Design the wheel that carries a tracked underwater chassis on the inside of its rubber track. Measured outward from a shoulder on the fixed axle, the axle takes a 25 × 42 × 10 mm cassette seal at 0 to 10 mm and two 20 × 42 × 12 mm bearings starting at 11 and 30.5 mm; a 42 mm press-in cover, 7 mm wide, follows at 42.5 mm. A step on the axle at 11 mm and a circlip on it at 42.5 mm, under the cover, hold the bearings' inner rings between them. The track's flat lane runs from 7.8 to 40 mm, and lies 51.5 mm below the axle's centre. Guide teeth 20 mm high stand inboard of the lane, under the wheel's inner end. One stone can put 1,450 N on a wheel, which turns at about 110 rpm in silt. The yearly need is 1,440.

A wheel with a hub, a rim and hollows between them suits a sand casting, and grey iron machines easily and wears well on rubber. Only the bore, ends and tread are turned.

The tread is 104 mm across, so it presses 0.5 mm into the rubber. The rim spans 14 to 40 mm, which keeps it 6.2 mm off the guide teeth. Its middle, at 27 mm, falls almost exactly between the two bearings, so they share the load.

Inboard of the rim the hub narrows to a 52 mm neck. That leaves 5 mm of iron round the 42 mm bore and about 5 mm over the teeth's tips.

Seal, bearings and cover all measure 42 mm outside, so one straight bore takes them. Two circlip grooves between the bearings fix the wheel endways. Eight drafted pockets, 16 mm deep in the outer face, save about 0.17 kg and even out the thickness.

The model, in CadQuery:

```python
"""Roller wheel."""

import math
import cadquery as cq

LEAD = 1
SNUG = 0.02
STOCK = 2.5  # machining stock on castings
CAST_R = 3
B6004 = (20, 42, 12)
CLIP_42 = (42, 44.5, 1.75, 4.1, 1.85)
ROLLER_D = 104
WHEEL_LEN = 52
RIM_FROM = 14
RIM_TO = 40
WHEEL_HUB = 56
WHEEL_NECK = 52
WHEEL_BEARINGS = (11, 30.5)
POCKETS, POCKET_IN, POCKET_OUT, POCKET_W, POCKET_DEPTH = 8, 32, 46, (14, 22), 16


def section(points):
    """A round piece from half its section: corners (radius, z)."""
    return cq.Workplane("XZ").polyline(points).close().revolve(360, (0, 0), (0, 1))


SEAT = (B6004[1] - SNUG) / 2
WHEEL_GROOVES = (WHEEL_BEARINGS[0] + B6004[2], WHEEL_BEARINGS[1] - CLIP_42[4])
WHEEL_BORE = [
    (WHEEL_HUB / 2 + 3, 0),
    (SEAT + LEAD, 0),
    (SEAT, LEAD),
    (SEAT, WHEEL_LEN - LEAD),
    (SEAT + LEAD, WHEEL_LEN),
    (WHEEL_HUB / 2 + 3, WHEEL_LEN),
]
WHEEL_TREAD = [
    (ROLLER_D / 2 - 2.5, RIM_TO + 0.5),
    (ROLLER_D / 2, RIM_TO - 2),
    (ROLLER_D / 2, RIM_FROM + 2),
    (ROLLER_D / 2 - 2.5, RIM_FROM - 0.5),
]


def wheel_pocket():
    corners = [
        (POCKET_IN, -POCKET_W[0] / 2, RIM_TO),
        (POCKET_OUT, -POCKET_W[1] / 2, RIM_TO),
        (POCKET_OUT, POCKET_W[1] / 2, RIM_TO),
        (POCKET_IN, POCKET_W[0] / 2, RIM_TO),
    ]
    outline = cq.Wire.makePolygon([cq.Vector(*corner) for corner in corners], close=True)
    mouth = outline.fillet2D(5.5, outline.Vertices())
    draft = POCKET_DEPTH * math.tan(math.radians(5))
    floor = mouth.offset2D(-draft)[0].moved(cq.Location(cq.Vector(0, 0, -POCKET_DEPTH)))
    pocket = cq.Workplane(obj=cq.Solid.makeLoft([mouth, floor], True))
    return pocket.faces("<Z").edges().fillet(CAST_R)


def wheel_casting():
    """Parted at the inner edge of the rim."""
    rim, hub, neck, bore = ROLLER_D / 2 + STOCK, WHEEL_HUB / 2, WHEEL_NECK / 2, B6004[1] / 2 - STOCK
    casting = section([
        (bore, -STOCK),
        (neck, -STOCK),
        (neck + 0.5, RIM_FROM),
        (rim + 1, RIM_FROM),
        (rim, RIM_TO),
        (hub + 0.5, RIM_TO),
        (hub, WHEEL_LEN + STOCK),
        (bore, WHEEL_LEN + STOCK),
        (bore - 1.5, RIM_FROM),
    ])
    # where the hub meets the web
    casting = (
        casting.edges("%CIRCLE")
        .filter(lambda e: RIM_FROM - 1 < e.Center().z < RIM_TO + 1 and neck < e.radius() < hub + 1)
        .fillet(CAST_R)
    )
    pocket = wheel_pocket()
    for k in range(POCKETS):
        casting = casting.cut(pocket.rotate((0, 0, 0), (0, 0, 1), k * 360 / POCKETS))
    return casting


wheel = wheel_casting().intersect(section(WHEEL_BORE + WHEEL_TREAD))
for groove in WHEEL_GROOVES:
    wheel = wheel.cut(cq.Workplane("XY", origin=(0, 0, groove)).circle(CLIP_42[1] / 2).extrude(CLIP_42[4]))

result = wheel
```
